In a drone's fuselage, the camera's lift is a module that slides up out of two grooved posts for service. This part is the module's upright spine.

Heights are from the top of the bay floor, widths from the centreline, left positive.

- Grooves: 3.3 mm wide, their bottoms 57 mm either side.
- A cross beam lies on top from about 69 mm up. Its slot is 72.2 mm wide and 4.1 mm deep.
- A 3 mm shelf lies level with the floor, just under the datum, with slots 8.2 mm wide at -34 and -5 mm.
- Lift servo: body 23 x 12 mm, centred at +15.5 mm, height 32; its M2 lug holes are 29 mm apart on the same centre.
- Two rod brackets, each with 3 mm pegs, at 46 mm either side, heights 10 and 56.
- The servo's crank pulls with up to 14 N at mid-stroke.
- Weight counts. One per aircraft, 40 a year.

Everything in the module locates on this one sheet, so its holes must agree with each other more than with the fuselage. Laser-cutting them in one pass does that without a jig. Plywood 3 mm thick slides in the 3.3 mm grooves, glues well and is light.

The sheet is 113.6 mm wide, which leaves 0.2 mm at each groove bottom. Its 72 mm tongue rises 4 mm into the beam, and two 8 mm feet drop 3 mm through the shelf, so both parts find their place before the glue sets.

The servo's opening is 0.2 mm larger than its body all round, with 2.4 mm holes for the lug screws. The bracket pegs get 3.2 mm holes. Three windows with 5 mm corners take out about a third of the main panel and leave the servo's opening framed on all sides.

CAD program (CadQuery, mm):

```python
"""Bay former. The module's spine: it carries the lift's servo and guides, and its edges slide in the posts.
Heights here count from 24 mm below the top of the bay floor."""

import cadquery as cq

PLY, PLAY = 3, 0.2
BOX_HALF = 59
FRONT_FLOOR_Z = 21
FORMER_XS = (-70.5, 104.5)
FORMER_H = (69, 42)
FORMER_WINDOWS = [(0, 37, 72, 14), (0, 77, 72, 18), (-22, 56, 28, 12)]
MICRO = (23, 12, 24)
MICRO_NOSE = 6
MICRO_HOLES = 29
MICRO_FLANGE_Z = (-6.5, -4.5)
LIFT_SERVO_AT = (FORMER_XS[0] - PLY / 2 + MICRO_FLANGE_Z[0], 10, 56)
GUIDE_Y = 46
BRACKET_PEG_ZS = (34, 80)
BRACKET_PEG_D = 3
POST_WALL = 2
TONGUE = (72, 4)
SHELF_Y = (-42, 3)
SHELF_TAB = 8
CLEAR_M2 = 2.4


def about(middle, size):
    return middle - size / 2, middle + size / 2


def both(half):
    return -half, half


FORMER_TOP = FRONT_FLOOR_Z + PLY + FORMER_H[0]
SHELF_TAB_YS = SHELF_Y[0] + SHELF_TAB, SHELF_Y[1] - SHELF_TAB
MICRO_SCREW_XS = about(MICRO_NOSE - MICRO[0] / 2, MICRO_HOLES)

_, servo_y, servo_z = LIFT_SERVO_AT
former = (
    cq.Workplane("XY")
    .pushPoints([(0, FORMER_TOP - FORMER_H[0] / 2)])
    .rect(2 * (BOX_HALF - POST_WALL - PLAY), FORMER_H[0])
    .extrude(PLY)
    .pushPoints([(0, FORMER_TOP)])
    .rect(TONGUE[0], 2 * TONGUE[1])
    .extrude(PLY)
    .pushPoints([(y, FRONT_FLOOR_Z + PLY) for y in SHELF_TAB_YS])
    .rect(SHELF_TAB, 2 * PLY)
    .extrude(PLY)
)
for y, z, wide, high in FORMER_WINDOWS:
    window = cq.Workplane("XY").center(y, z).rect(wide, high).extrude(PLY).edges("|Z").fillet(5)
    former = former.cut(window)

result = (
    former
    .pushPoints([(servo_y - MICRO_NOSE + MICRO[0] / 2, servo_z)])
    .rect(MICRO[0] + 2 * PLAY, MICRO[1] + 2 * PLAY)
    .cutBlind(PLY)
    .pushPoints([(servo_y - x, servo_z) for x in MICRO_SCREW_XS])
    .circle(CLEAR_M2 / 2)
    .cutBlind(PLY)
    .pushPoints([(y, z) for y in both(GUIDE_Y) for z in BRACKET_PEG_ZS])
    .circle((BRACKET_PEG_D + PLAY) / 2)
    .cutBlind(PLY)
)
```
